- This piece stops a mixer's tipping drum at both ends of its swing, and holds the drum's lock pin withdrawn.
- Datum: the drum's end face, on the centreline, 183 mm below the drum's axis. x runs from the drum to the post.
- The post is a channel, 120.3 mm wide inside, with 5 mm inside bend radii. Its open edge is at x = 35 and its back wall at x = 95.
- Two blocks on the drum project to x = 25. Upright, one arrives from the + side and must stop at y = 60. Fully tipped, the other arrives from the - side and must stop at y = 32.
- Force on the upright stop in a sudden jam: 10.7 kN, along y.
- The lock pin's axis is 32 mm lower. Withdrawn, its 5 mm cross pin is centred at x = 56.5, reaches 36 mm from that axis, and must be caught when turned upward.
- 1,200 a year, outdoors in wet cement.

Both blocks stop within 28 mm of each other, so one nose can serve both: its two flanks lie at y = 32 and y = 60. It reaches to x = 5 and overlaps the blocks by 20 mm.

The jam load acts about 20 mm from the nose's root. In 8 mm plate, 28 mm deep, that gives 10,700 × 20 / (8 × 28² / 6) = 205 MPa, still under the 235 MPa at which S235 yields.

The rest of the plate fills the channel from its open edge to the back wall and is welded in. Two 5 mm chamfers clear the channel's bends. A 9 x 64 mm slot across the plate takes the cross pin when it is turned up, so the lock stays out while the drum is swung.

The outline and slot are laser cut in one pass, with no bends. Powder coat follows welding.

CAD program (CadQuery, mm):

```python
"""Stop plate. Here x is measured from the middle of the drum's length; the brief's datum, the drum's end face, is at x = END_X = 435."""

import cadquery as cq

PLATE = 5
THICK = 8
DRUM_L = 860
END_X = DRUM_L / 2 + PLATE
STOP_NOSE = (END_X + 5, 32)
POST_X = 535
SPINE_W = 120
POST_DEPTH = 65
LOCK_TIP = 453
LOCK_TRAVEL, LOCK_GUIDE_X = 14, POST_X - POST_DEPTH
CROSS_PIN = (5, 1, 50)
LOCK_CROSS = LOCK_GUIDE_X + PLATE + CROSS_PIN[0] / 2 - LOCK_TIP

(tip, flank), half, edge, web = STOP_NOSE, SPINE_W / 2, POST_X - POST_DEPTH, POST_X - PLATE
plate = (
    cq.Workplane("XY")
    .polyline([(edge, -half), (web, -half), (web, half), (tip, half), (tip, flank), (edge, flank)])
    .close()
    .extrude(THICK / 2, both=True)
    .edges("|Z and >X")
    .chamfer(PLATE)
)

# the cross pin turns up into this slot to hold the lock out
slot = (
    cq.Workplane("XY")
    .pushPoints([(LOCK_TIP + LOCK_CROSS + LOCK_TRAVEL + 1, 0)])
    .slot2D(64, 9, 90)
    .extrude(THICK, both=True)
)

result = plate.cut(slot)
```
